- Keeps two battery blocks in place on the flat floor of a steel tray under a rail cart.
- Datum: the middle of the pair. Each block is 172 x 330 mm, sold at ±2 mm, and weighs 30.5 kg. Their centres are 88 mm to each side.
- The tray's side walls stand 216 mm to each side. Along the blocks' length, the tray ends 175 mm from the datum, and an oil tank's foot lies 180 mm away at the other end.
- Two M8 rods come up through the tray at ±190 mm, 95 mm from the datum toward the tank, and hold the blocks down.
- Sideways load in a hard bump: 600 N for the pair.
- Blocks are lifted out by hand, in little headroom.
- Two frames per cart, 40 a year.

Headroom decides the height. The frame is a flat 6 mm plate with a window, so a block needs only a 6 mm lift before it slides away. That is enough to stop it, because the rods keep it down.

The window is 354 x 336 mm, 3 mm larger than the nominal pair on every side. Blocks at the top of their tolerance still drop in.

Lengthwise there are only 10 mm between a block and the tray's end, so those bars are just 6 mm wide and the frame is 348 mm long. At the sides there is room for 30 mm, which also takes the 9 mm rod holes. The plate is welded to the tray, so even the narrow bars are held along their length.

One laser cut in S235 makes it. Four separate stop bars would each have to be measured and set on the tray.

The model, in CadQuery:

```python
"""Battery frame. Welded to the tray: two batteries stand in its window, with their posts and the clamp toward -Y."""

import cadquery as cq

SIDES = (-1, 1)
CLEAR = {5: 5.5, 6: 6.6, 8: 9, 10: 11, 12: 13.5, 16: 17.5}
SKIRT_T = 6
BATTERY_X = 88
BATTERY = (172, 330, 220)
BATTERY_Y = 410
BATTERY_PLAY = 3
CLAMP_Y = 315
TIE_ROD_X = 190


length = BATTERY[1] + 2 * BATTERY_PLAY

window = (
    cq.Workplane("XY")
    .rect(BATTERY[0] + 2 * (BATTERY_X + BATTERY_PLAY), length)
    .extrude(SKIRT_T)
)
tie_rod_holes = (
    cq.Workplane("XY")
    .pushPoints([(i * TIE_ROD_X, CLAMP_Y - BATTERY_Y) for i in SIDES])
    .circle(CLEAR[8] / 2)
    .extrude(SKIRT_T)
)

result = (
    cq.Workplane("XY")
    .rect(2 * TIE_ROD_X + 34, length + 2 * SKIRT_T)
    .extrude(SKIRT_T)
    .edges("|Z")
    .fillet(5)
    .cut(window)
    .cut(tie_rod_holes)
)
```
